Between a screw housing and a motor's mounting plate we need a joining piece that stays on the housing when the motor is changed. Put the datum on the motor's axis at the housing's end face, which is 34 wide and 27 high, with a spigot 24.99 mm across and 1.5 mm long. Four M2.5 screws on a 23 mm square come out of it by 3.5 mm. The plate has an equal spigot facing it, and two M3 screws at y ±19 that come out by 3.6 mm. Motor screw heads, 5.5 mm across and 3 mm high, stand on the plate on a 31 mm square. The plate's lower part comes forward 4 mm below a line from y ±25, z -3 down to y ±10.5, z -17.5. It carries the motor's weight and 0.31 N m. Plan for 500 a year.

One bore of 25 mm right through takes both spigots, so housing and plate are centred on the same surface. The thickness follows from what has to fit in it: two spigots of 1.5 mm, motor screw heads 3 mm high and 3.6 mm of screw. At 4 mm all of them fit.

The outline is 45 x 28 mm, wide enough for the M3 threads at 19 mm. The upper motor screws lie at its edge, so two round bites of 6.35 mm make room for their heads. The lower corners are cut off by 10 mm at 45 degrees, which clears the lower heads and leaves about 1 mm to the plate's thick part.

All threads go right through. Aluminium is ample for a small motor's weight and torque. The piece is milled from plate in two set-ups and black anodised.

CAD program (build123d, mm):

```python
"""Adapter flange. Origin: on the axis, in the face that lies against the housing."""

from build123d import *

HEAD_ROOM = {2: 4.2, 3: 6.35, 4: 7.938}  # counterbores
LONG_TAP, LONG_SQUARE = 2.5, 23  # NEMA 11 screw pattern
SPIGOT_D = 25
ADAPTER_T, ADAPTER_W, ADAPTER_H, ADAPTER_R = 4, 45, 28, 3
ADAPTER_CUT = 10  # lower corners
ADAPTER_TAP, ADAPTER_SCREW_Y = 3, 19
MOTOR_TAP = 3
MOTOR_SQUARE = 31


def square(side):
    return [(a * side / 2, b * side / 2) for a, b in ((-1, -1), (1, -1), (1, 1), (-1, 1))]


LONG_HOLES = square(LONG_SQUARE)
MOTOR_HOLES = square(MOTOR_SQUARE)
ADAPTER_HOLES = [(s * ADAPTER_SCREW_Y, 0) for s in (-1, 1)]


def adapter_outline():
    """Corners as (y, z, radius), anticlockwise."""
    y, z = ADAPTER_W / 2, ADAPTER_H / 2
    half = [(y - ADAPTER_CUT, -z, 1), (y, ADAPTER_CUT - z, ADAPTER_R), (y, z, ADAPTER_R)]
    return half + [(-y, z, r) for y, z, r in half[::-1]]


def rounded_polygon(corners):
    """A face from corners (x, y, radius)."""
    with BuildSketch(mode=Mode.PRIVATE) as face:
        Polygon(*[c[:2] for c in corners], align=None)
        for x, y, r in corners:
            if r:
                fillet(face.vertices().sort_by_distance((x, y, 0))[0], r)
    return face.sketch


with BuildPart() as flange:
    with BuildSketch(Plane.YZ):
        add(rounded_polygon(adapter_outline()))
        Circle(SPIGOT_D / 2, mode=Mode.SUBTRACT)
        with Locations(*MOTOR_HOLES[2:]):  # room for the heads of the upper motor screws
            Circle(HEAD_ROOM[MOTOR_TAP] / 2, mode=Mode.SUBTRACT)
        with Locations(*LONG_HOLES):
            Circle(LONG_TAP / 2, mode=Mode.SUBTRACT)
        with Locations(*ADAPTER_HOLES):
            Circle(ADAPTER_TAP / 2, mode=Mode.SUBTRACT)
    extrude(amount=ADAPTER_T)

result = flange.part
```
